- Turns a gear motor's rotation into a 55 mm stroke at 31 rpm. 400 needed a year.
- Datum: the front face of the plate that carries the motor, on the shaft's axis.
- Motor shaft: 7 across, ending 13 in front of the plate, with a flat 2.5 from its axis.
- A crank pin stands 27.5 off the axis. Its collar seats 15.5 in front of the plate. Behind the collar it has a 6 mm shank 5 long, then an M5 thread, ending 14 behind the collar. It takes a washer 10 across and a nut, 7.2 thick together.
- A track for the pin's roller, which moves up and down, begins 17 in front of the plate. Nothing else lies within 50 of the axis.
- Load: 17 N at the pin, and 1.2 N m from the motor if the lift jams.
- Humid air.

With 50 mm of free radius a plain round disc fits, and it can be turned where a crank arm would need milling. It is 70 mm across and 6 mm thick, which leaves 4.5 mm of metal outside the pin's 6 mm hole. The pin's shank reaches 5 mm into that thickness and its nut draws up behind.

A hub 22 mm across and 8 mm long reaches back along the shaft. The bore is a blind seat 11.5 mm deep, so the disc is simply pushed home: the shaft's end stops it 1.5 mm clear of the plate, and its front face 1.5 mm clear of the track. A 5 mm hole through the seat's floor lets the air out.

An M4 set screw in the hub bears on the shaft's flat, so a jam has to turn the flat past the screw and not just beat friction. Rim, hub and bore are turned in one chucking and run true. Free-cutting steel suits the lathe; zinc plating guards it against damp.

CAD program (CadQuery, mm):

```python
"""Crank disc. z = 0 is the hub's rear face, 1.5 in front of the plate, and z points away from the plate."""

import cadquery as cq

LEAD_IN = 0.5
THICK = 3
STROKE = 55
CRANK_R = STROKE / 2
PLATE_Y = 61
PLATE_BACK = PLATE_Y + THICK
SHAFT_D = 7
SHAFT_L = 16
VENT_D = 5
ROLLER_BORE = 6
DISC_D, DISC_T, HUB_D, HUB_L = 70, 6, 22, 8
HUB_Y = PLATE_Y - 1.5
SHAFT_SEAT = SHAFT_L - (PLATE_BACK - HUB_Y)  # pushed home on the shaft's end, the disc is 1.5 clear of the plate and of the roller's track


def half_section(points):
    """Outline (radius, z) for a revolve about z."""
    return cq.Workplane("XZ").polyline(points).close()


top, bore, hub, rim = HUB_L + DISC_T, SHAFT_D / 2, HUB_D / 2, DISC_D / 2
disc = (
    half_section([(bore + LEAD_IN, 0), (hub - LEAD_IN, 0), (hub, LEAD_IN), (hub, HUB_L), (rim - LEAD_IN, HUB_L), (rim, HUB_L + LEAD_IN),
                  (rim, top - LEAD_IN), (rim - LEAD_IN, top), (VENT_D / 2, top), (VENT_D / 2, SHAFT_SEAT), (bore, SHAFT_SEAT), (bore, LEAD_IN)])
    .revolve(360, (0, 0, 0), (0, 1, 0))
    .copyWorkplane(cq.Workplane("XY", origin=(0, 0, top)))
    .pushPoints([(CRANK_R, 0)])
    .cskHole(ROLLER_BORE, ROLLER_BORE + 2 * LEAD_IN, 90)
    .cut(cq.Workplane("YZ", origin=(-hub, 0, HUB_L / 2)).circle(4 / 2).extrude(hub - 1))
)

result = disc
```
